The upper arm of a robot is a tube, 88.9 mm outside and bored to 83.2 mm, 26 mm deep, and this part joins it to the shoulder joint, passing up to 150 N·m in bending or twist and a bundle of wires. With z = 0 at the joint's 115 mm face, the tube starts at z 36 and has a 3.2 mm hole for an M3 lock screw at z 44, at 270°; the face has a 90 mm pilot bore 4.5 mm deep and ten M4 hexagon screws standing in it on a 102 mm circle, at 21°, 54° and every 36°, with 8 mm washers and heads 8.1 mm over corners. They can be tightened only from the side, with a spanner 4 mm thick, and a rubber ring must afterwards close the gap against dust and splashes; a radial M3 screw at 180° reaches in to radius 42 mm, 2.6 mm below the face, and 3,000 are needed a year.

The screws are there first, so this flange has to go over them. It has ten 8.7 mm keyholes that run into 4.5 mm tracks; turned by 9°, the 3.5 mm rim sits under all the washers. Above it a 5.5 mm gap admits the spanner. A notch in the spigot takes the radial screw, which stops the flange from turning back.

Past the gap a 116 mm collar gives the rubber ring a face to seal on. A hollow curve of 20 mm radius then runs down to the tube, without a ledge.

The tube is bonded onto a spigot 25 mm long, with a 4 mm wall and a glue gap of 0.06 mm. In bending the bond sees about 150,000 / (π × 41.5² × 25) = 1.1 MPa. An M3 hole takes a lock screw as well.

I turn it from hollow 6061 bar, which saves boring out the cable way, then mill the tracks and anodise it.

The part in OpenSCAD (millimetres):

```openscad
// Shoulder tube end.

$fn = 180;
eps = 0.01;

CLEAR = 4.5;  // for the face's M4 screws
LEAD_IN = 0.5;
EDGE_BREAK = 0.3;
SLIP = 0.04;

// Large face; round sizes are radii
face_r = 57.5;
face_circle = 51;
face_screws = 10;
face_pilot = 45;
face_spigot = 4;
face_rim = 3.5;
face_lip = 1.5;
face_gap = 5.5;
face_hub = 45;
face_keyhole = 8.7;  // diameter
face_twist = 9;
face_align = 180;
ODD_SCREW = 3;  // degrees by which one screw of a face stands out of step, so that the flange goes on one way only
align_notch = 3.1;
align_notch_centre = 2;

// Upper tube
tube_d = 88.9;
tube_seat = 41.6;
tube_socket = 25;

// Shoulder end
end_length = 36;
flare = 20;  // radius of the hollow curve that runs out into the tube
lock_turn = 0;
SPIGOT_WALL = 4;
GLUE_GAP = 0.06;
LOCK_SCREW_AT = 8;
lock_d = 3;
lock_depth = 12;
LIP_LAND = 0.5;  // a tube end's collar stands so far beyond its flange, as a housing does, and the flat ring's lip lands well inside its edge

function polar(r, angle) = [r * cos(angle), r * sin(angle)];

// Angles of a screw circle that straddles the X axis.
function circle_angles(count) = [for (k = [0 : count - 1]) (k + 0.5) * 360 / count];

face_angles = [for (k = [0 : face_screws - 1])
    circle_angles(face_screws)[k] + (k == 0 ? ODD_SCREW : 0)];

// The points of an outline whose corners are (r, z) or (r, z, chamfer).
function chamfered(corners) =
    let (n = len(corners))
    [for (i = [0 : n - 1])
        let (here = corners[i], p = [here[0], here[1]])
        each (len(here) == 2
            ? [p]
            : [for (step = [n - 1, 1])
                let (o = corners[(i + step) % n], way = [o[0], o[1]] - p)
                p + way * here[2] / norm(way)])];

module keyhole_tracks() {
    steps = 6;
    for (angle = face_angles) {
        for (i = [0 : steps - 1])
            hull()
                for (k = [i, i + 1])
                    rotate(angle + face_twist * k / steps)
                        translate([face_circle, 0])
                            circle(d = CLEAR);
        translate(polar(face_circle, angle + face_twist))
            circle(d = face_keyhole);
    }
}

module alignment_notch() {
    rotate(face_align)
        hull()
            for (side = [-1, 1])
                translate([face_pilot + side * align_notch_centre, 0])
                    circle(d = align_notch);
}

// Spigot and keyhole rim of a twist-lock flange whose seating face lies at z = 0
flange_rim = [
    [face_pilot - SLIP, -face_spigot, LEAD_IN],
    [face_pilot - SLIP, 0],
    [face_r, 0, 0.2],
    [face_r, face_lip],
    [face_r - 1, face_lip],
    [face_r - 1, face_rim],
    [face_hub, face_rim]
];

module tube_end_section() {
    band = face_rim + face_gap;
    spigot = tube_seat - GLUE_GAP;
    spigot_bore = spigot - SPIGOT_WALL;
    tip = end_length + tube_socket;
    rim = face_r + LIP_LAND;
    throat = face_hub - SPIGOT_WALL - 1;

    // hollow curve from the collar's edge to the tube's skin
    flare_r = tube_d / 2 + flare;
    sweep = acos((flare_r - rim) / flare);
    steps = 32;
    flare_arc = [for (i = [0 : steps])
        [flare_r, end_length] + polar(flare, 180 + sweep * (1 - i / steps))];

    polygon(chamfered([
        [throat, -face_spigot, LEAD_IN],
        each flange_rim,
        [face_hub, band],
        [rim, band, EDGE_BREAK],
        each flare_arc,
        [spigot, end_length],
        [spigot, tip, 1],
        [spigot_bore, tip],
        [spigot_bore, end_length + 3.5],
        [throat, band + 2]
    ]));
}

difference() {
    rotate_extrude()
        tube_end_section();

    translate([0, 0, -eps])
        linear_extrude(face_rim + 2 * eps)
            keyhole_tracks();

    mirror([0, 0, 1])
        linear_extrude(face_spigot + eps)
            alignment_notch();

    // lock screw
    rotate(lock_turn)
        translate([0, -tube_d / 2 + lock_depth, end_length + LOCK_SCREW_AT])
            rotate([90, 0, 0])
                cylinder(d = lock_d, h = lock_depth);
}
```
